- Outer wall of an indoor cart's base; 300 a year, no press tools.
- Datum: floor, base centre; x rearward, z up.
- Floor plate inside: 693 x 429, R46.5, z 85 to 91. Lids on top: 700 x 436, R50, underside z 195.5.
- Sides, x 0: 123 mm wheel hubs pass through, centre z 70, moving 11 up and down.
- Sides, x 196, z 159.5: antennas needing 92 x 19 free of metal, screws 104 apart.
- Both ends: switch recess 226 wide, from z 159 up.
- Corners: lamps z 180 to 188, from 154 off-centre on the end to 232 along the side.
- Front: camera, 90 wide, z 99 to 152.
- Rear, z 135: charging plate 120 x 30, its body in a 90 x 24 opening, screws 104 apart; M18 sensors 110 each side.
- Contact strips round both ends, z 50 to 68, pushed with up to 286 N; leads on the right side at x ±190, z 59.

One strip of 1.5 mm DC01 makes the whole wall. All openings are laser-cut while it is flat, then four R50 corners are rolled and the ends welded. It follows the lids' outline and runs from 50 mm above the floor to their underside.

The seam sits above the right wheel. There the arch has removed most of the height, so only about 44 mm has to be welded and dressed.

The arches have a 76 mm radius and reach z 152, which leaves 9 mm over the hub at the top of its travel. Round the ends, the floor plate's edge is 2 mm behind the wall. The contact strip lies 17 mm lower, so a hard push on it brings the sheet against that edge, and only the short overhang below can bend.

The screw holes at the antennas and charging plate are 4.2 mm for M3 clinch nuts, because the sheet is too thin to tap. The sensor holes are 18.3 mm, and the strips' leads pass through 8 mm holes.

The part in CadQuery (millimetres):

```python
"""Skirt."""

import cadquery as cq

SIDES = (-1, 1)  # left, right; also front, rear
SKIN = 1.5
LENGTH, WIDTH, CORNER_R = 700, 436, 50
SKIRT_Z, LID_TOP = 50, 197
LID_Z = LID_TOP - SKIN
SEAM = 0.2  # the skirt is one strip, its ends welded and dressed on the right side
ARCH_R, ARCH_Z = 76, 76
BUMPER_H = 18
BUMPER_LEAD_X = 190
SKIRT_HOLE = 8
RECESS_W = 226
RECESS_Z = 159
RECESS_R = 8
LENS_Z, LENS_H, LENS_Y, LENS_TIP_X, LENS_TAPER = 180, 8, 154, 232, 45
ANTENNA_X = 196
ANTENNA_Z = 159.5
ANTENNA_SCREWS = 104
ANTENNA_WINDOW = (92, 19)  # no steel lies behind the antennas; the right side has a second one
DOCK_Z, DOCK_SCREWS, DOCK_WINDOW = 135, 104, (90, 24)
RANGE_Y, RANGE_HOLE = 110, 18.3
BASE_POCKET = dict(width=90, lip=99, other=152)


def pocket_opening(pocket):
    """The window in the sheet."""
    return cq.Sketch().rect(pocket["width"], abs(pocket["lip"] - pocket["other"])).vertices().fillet(1)


def lens_shape():
    """A corner lamp seen from the side, with its tapered tail. The lens stands on its slot's lower edge."""
    low, high, tip = LENS_Z, LENS_Z + LENS_H, -LENS_TIP_X
    return (
        cq.Workplane("XZ", origin=(0, -LENS_Y, 0))
        .moveTo(tip, low + 1.5)
        .lineTo(tip, low)
        .lineTo(-LENGTH, low)
        .lineTo(-LENGTH, high)
        .lineTo(tip - LENS_TAPER, high)
        .tangentArcPoint((tip, low + 1.5), relative=False)
        .close()
    )


def screwed_window(window, screws):
    return (
        cq.Sketch()
        .rect(*window)
        .vertices()
        .fillet(3)
        .reset()
        .push([(s * screws / 2, 0) for s in SIDES])
        .circle(4.2 / 2)  # M3 clinch nuts
        .reset()
    )


# A strip round the body's outline, with its seam.
skirt = (
    cq.Workplane("XY", origin=(0, 0, SKIRT_Z))
    .rect(LENGTH, WIDTH)
    .extrude(LID_Z - SKIRT_Z)
    .edges("|Z")
    .fillet(CORNER_R)
    .faces("<Z or >Z")
    .shell(-SKIN)
)
seam = cq.Workplane("XY").center(0, WIDTH / 2).rect(SEAM, 4 * SKIN).extrude(LID_TOP)
arches = cq.Workplane("XZ").slot2D(2 * (ARCH_Z + ARCH_R), 2 * ARCH_R, 90).extrude(WIDTH, both=True)
recesses = (
    cq.Workplane("XY", origin=(0, 0, RECESS_Z))
    .box(2 * LENGTH, RECESS_W, LID_Z - RECESS_Z, centered=(True, True, False))
    .edges("|X and <Z")
    .fillet(RECESS_R)
)
lenses = lens_shape().extrude(WIDTH).mirror("XZ", union=True).mirror("YZ", union=True)
pocket = (
    cq.Workplane("YZ", origin=(-LENGTH / 2, 0, (BASE_POCKET["lip"] + BASE_POCKET["other"]) / 2))
    .placeSketch(pocket_opening(BASE_POCKET))
    .extrude(5, both=True)
)
bumper_holes = (
    cq.Workplane("XZ", origin=(0, WIDTH / 2, SKIRT_Z + BUMPER_H / 2))
    .pushPoints([(s * BUMPER_LEAD_X, 0) for s in SIDES])
    .circle(SKIRT_HOLE / 2)
    .extrude(5, both=True)
)
range_holes = (
    cq.Workplane("YZ", origin=(LENGTH / 2, 0, DOCK_Z))
    .pushPoints([(s * RANGE_Y, 0) for s in SIDES])
    .circle(RANGE_HOLE / 2)
    .extrude(5, both=True)
)
antennas = (
    cq.Workplane("XZ", origin=(ANTENNA_X, 0, ANTENNA_Z))
    .placeSketch(screwed_window(ANTENNA_WINDOW, ANTENNA_SCREWS))
    .extrude(WIDTH, both=True)
)
dock = (
    cq.Workplane("YZ", origin=(LENGTH / 2, 0, DOCK_Z))
    .placeSketch(screwed_window(DOCK_WINDOW, DOCK_SCREWS))
    .extrude(5, both=True)
)

result = (
    skirt.cut(seam)
    .cut(arches)
    .cut(recesses)
    .cut(lenses)
    .cut(pocket)
    .cut(bumper_holes)
    .cut(range_holes)
    .cut(antennas)
    .cut(dock)
)
```
